- Closes the rear of a small electric motor, centres its stator and carries the rear bearing. 20,000 a year.
- Datum: the stator's rear face, on the axis; distances run rearward.
- Stator: 53.94 mm across; up to 2 mm of it may be gripped.
- Bearing: 19 mm outside, from 11.4 to 17.4 mm, free to slide. Behind it a spring, 18.6 mm across and 2.5 long, pushes with 20 to 30 N.
- Three M2.5 screws on a 51 mm circle at 0, 120 and 240° reach 8.2 mm in and pull 1,000 N each.
- At those angles winding supports reach 22.6 mm from the axis and 6.85 mm back.
- A circuit board, 51 mm across with 6.8 mm notches round the screws, lies at 8 to 9.6 mm; soldered ends reach 10.4.
- At 270° a rubber grommet leaves through the side: 8.8 mm wide at its nose, 6.65 mm back, widening 6° a side toward the stator.
- Radial bearing load 23 N. Indoors, case up to 95 °C.

Bearing and stator must share one axis, and the wall has bosses and a side opening. At 20,000 a year that suits a die casting in A380, with the fits bored afterwards in one chucking.

- The spigot is 54 mm, 2 deep. The bearing seat is 19.01 mm and 8.5 deep: 6 for the bearing, 2.5 for the spring.
- The seat stands out behind the floor in a boss 24 mm across and 8 high, so the rest of the bell stays 16 mm long.
- The screw bosses are 5 mm wide and tapped 10 deep, for 8.2 of engagement. Their inner sides are bored to 46 mm, 7.3 below the shoulder, which clears the winding supports by 0.4.
- The notch is 8 mm wide at its floor and 9.7 at the rim. The grommet's nose enters freely and is squeezed over the last 4.3 mm.
- Floor and wall are about 2 mm, with 1° of draft outside and 2° inside.

CAD program (CadQuery, mm):

```python
"""Rear bell, drawn on its back and turned over about x: the stator's rear face lies at z = 14, and the brief's 270 degrees at 90.
STACK_Z, STACK_END, REAR_RIM_Z, BACK_Z, BOARD_Z and REAR_BEARING_Z are measured from the motor's front mounting face toward the rear."""

import math
import cadquery as cq

BELL_D = 57  # at the rims
FRONT_L, REAR_L = 15.5, 16
DRAFT_OUT, DRAFT_IN = 1, 2
ROOM_D = 52.9  # inside, at the shoulder that the stack bears on
REAR_FLOOR_T = 2
SPIGOT = 2  # how far the stack enters each bell
SKIM_D = 46
SKIM_R = 0.4
REAR_SKIM = 7.3
CAST_R, ROOT_R = 0.8, 0.6
STOCK, RIM_STOCK = 0.5, 0.8  # cast on for machining
LEAD_IN = 0.3
RIM_BREAK = 0.25  # the rims' outer edges
HUB_WALL = 2.4
TIE_CIRCLE, TIES = 51, 3
TIE_D = 2.5
TIE_PITCH = 0.45
TIE_BOSS_D, TIE_DEEP, TIE_DRILL_DEEP = 5, 10, 11
BACK_R = 1  # the rear bell's outer edge
CAP_D, CAP_H = 24, 8  # the rear bearing's boss
CAP_RELIEF_D, CAP_RELIEF = 13, 0.3
EXIT_ANGLE = 270  # the leads leave between two coils
NOTCH_W, NOTCH_L, NOTCH_TAPER = 8, 8.2, 6  # its mouth is wider than the grommet's nose
DRILL_POINT = 140
STATOR_D = 54
SHEET_T, SHEETS = 0.35, 46  # the stator's stack is built to its height +-0.2, with more or fewer sheets as the strip runs
POST_H = 8
BOARD_T = 1.6
FLANGE_U = 24.6
HUB_GAP = 1.8  # from the board to the rear hub, over the soldered ends
REAR_BEARING = (6, 19, 6, 10.2)  # 626
REAR_SEAT_D = REAR_BEARING[1] + 0.01
WAVE_H = 2.5
STACK_L = SHEETS * SHEET_T
STACK_Z = FRONT_L - SPIGOT
STACK_END = STACK_Z + STACK_L
REAR_RIM_Z = STACK_END - SPIGOT
BACK_Z = REAR_RIM_Z + REAR_L
BOARD_Z = STACK_END + POST_H
REAR_BEARING_Z = BOARD_Z + BOARD_T + HUB_GAP
REAR_HUB_Z = BACK_Z - REAR_BEARING_Z  # in the rear bell, from its back
REAR_SEAT_Z = REAR_HUB_Z - REAR_BEARING[2] - WAVE_H
TIE_ANGLES = [k * 360 / TIES for k in range(TIES)]


def tan(degrees):
    return math.tan(math.radians(degrees))


def profile(points):
    """An outline through these corners; a third number rounds that corner."""
    corners = [p[:2] for p in points]
    sketch = cq.Sketch().polygon(corners + corners[:1])
    for x, y, radius in (p for p in points if len(p) == 3):
        sketch.reset().vertices(cq.selectors.NearestToPointSelector((x, y, 0))).fillet(radius)
    return sketch.reset()


def turned_section(points):
    """A half section through (radius, z) corners, revolved about z."""
    return cq.Workplane("XZ").placeSketch(profile(points)).revolve(360, (0, 0, 0), (0, 1, 0))


def tapped(d, pitch, deep, drill_deep):
    """A blind tapped hole from z = 0 down, with the drill's point."""
    drill_r = (d - pitch) / 2
    return turned_section([
        (0, 0), (d / 2, 0), (d / 2, -deep), (drill_r, -deep), (drill_r, -drill_deep), (0, -drill_deep - d / 2 / tan(DRILL_POINT / 2) + pitch / 2 / tan(DRILL_POINT / 2))])


def outer_r(below_rim):
    return BELL_D / 2 - below_rim * tan(DRAFT_OUT)


def inner_r(below_rim):
    return ROOM_D / 2 - (below_rim - SPIGOT) * tan(DRAFT_IN)


def room_core(length, floor, bearing_d, hub_z, centre):
    """Inside of a cast bell: the cored bearing seat, the hub, the floor and the wall."""
    seat_r, hub_r, top = bearing_d / 2 - STOCK, bearing_d / 2 + HUB_WALL, length + RIM_STOCK
    blend = min(CAST_R, (hub_z - floor) / 2)
    return turned_section([
        *centre, (seat_r, hub_z), (hub_r, hub_z, blend), (hub_r + (hub_z - floor) * tan(2 * DRAFT_IN), floor, blend),
        (inner_r(length - floor), floor, CAST_R), (inner_r(-RIM_STOCK), top), (0, top)])


def boss(radius, d, floor, top):
    """A drafted boss on the x axis, from the floor up to top and run out into the wall."""
    height = top - floor + STOCK
    foot_d = d + 2 * height * tan(DRAFT_IN)
    return (
        cq.Workplane("XY", origin=(BELL_D / 2, 0, top - height))
        .slot2D(2 * (BELL_D / 2 - radius) + foot_d, foot_d)
        .extrude(height, taper=DRAFT_IN)
        .faces(">Z").edges().fillet(ROOT_R)
    )


def spigot_cut(length, skim):
    """Turned off the open end of a bell: the rim, the bore for the stack, the shoulder and the inner sides of the screw bosses."""
    r, inside, shoulder, top = STATOR_D / 2, TIE_CIRCLE / 2 - TIE_BOSS_D, length - SPIGOT, length + 2 * RIM_STOCK
    return turned_section([
        (inside, shoulder - skim), (SKIM_D / 2, shoulder - skim, SKIM_R), (SKIM_D / 2, shoulder), (r, shoulder), (r, length - LEAD_IN), (r + LEAD_IN, length),
        (BELL_D / 2 - RIM_BREAK, length), (BELL_D / 2 + RIM_BREAK, length - 2 * RIM_BREAK), (BELL_D / 2 + RIM_BREAK, top), (inside, top)])


def seat_cut(d, floor, mouth):
    """A bearing seat with its lead-in."""
    return turned_section([(0, floor), (d / 2, floor), (d / 2, mouth - LEAD_IN), (d / 2 + LEAD_IN, mouth), (0, mouth)])


def rear_bell_outside():
    """The rear bell stands on its back, z = 0, with the rim up."""
    top = REAR_L + RIM_STOCK
    return turned_section([
        (0, -CAP_H), (CAP_D / 2 - CAP_H * tan(2 * DRAFT_IN), -CAP_H, 1.5), (CAP_D / 2, 0, CAST_R), (outer_r(REAR_L), 0, BACK_R),
        (outer_r(-RIM_STOCK), top), (0, top)])


def notch_outline(rise):
    """The notch for the grommet, across the wall, from its floor up by rise."""
    flare, floor = rise * tan(NOTCH_TAPER), REAR_L - NOTCH_L
    return profile([
        (-NOTCH_W / 2, floor, CAST_R), (NOTCH_W / 2, floor, CAST_R), (NOTCH_W / 2 + flare, floor + rise), (-NOTCH_W / 2 - flare, floor + rise)])


def rear_bell_room():
    seat_z, seat_r, relief_z = REAR_SEAT_Z + STOCK, REAR_BEARING[1] / 2 - STOCK, REAR_SEAT_Z - CAP_RELIEF
    centre = [(0, relief_z), (CAP_RELIEF_D / 2 - 0.8, relief_z), (CAP_RELIEF_D / 2, seat_z), (seat_r - 0.25, seat_z, CAST_R)]
    tie = boss(TIE_CIRCLE / 2, TIE_BOSS_D, REAR_FLOOR_T, REAR_L - SPIGOT + STOCK)
    ties = [tie.rotate((0, 0, 0), (0, 0, 1), a) for a in TIE_ANGLES]
    core = room_core(REAR_L, REAR_FLOOR_T, REAR_BEARING[1], REAR_HUB_Z, centre)
    own_edges = cq.Compound.makeCompound([e for body in (core, *ties) for e in body.edges().vals()])

    def is_root(edge):
        """Whether a boss meets the floor or the wall along this edge."""
        middle = cq.Vertex.makeVertex(*edge.positionAt(0.5).toTuple())
        return own_edges.distance(middle) > 1e-3

    room = core
    for lump in ties:
        room = room.cut(lump)
    room = room.edges().filter(is_root).fillet(ROOT_R)
    notch = (
        cq.Workplane("YZ", origin=(FLANGE_U, 0, 0))
        .placeSketch(notch_outline(NOTCH_L + RIM_STOCK))
        .extrude(BELL_D / 2 - FLANGE_U + 1)
        .rotate((0, 0, 0), (0, 0, 1), -EXIT_ANGLE)
    )
    return room.union(notch)


bell = (
    rear_bell_outside()
    .cut(rear_bell_room())
    .cut(spigot_cut(REAR_L, REAR_SKIM))
    .cut(seat_cut(REAR_SEAT_D, REAR_SEAT_Z, REAR_HUB_Z))
)
tie_hole = tapped(TIE_D, TIE_PITCH, TIE_DEEP, TIE_DRILL_DEEP).translate((TIE_CIRCLE / 2, 0, REAR_L - SPIGOT))
for angle in TIE_ANGLES:
    bell = bell.cut(tie_hole.rotate((0, 0, 0), (0, 0, 1), angle))

result = bell
```
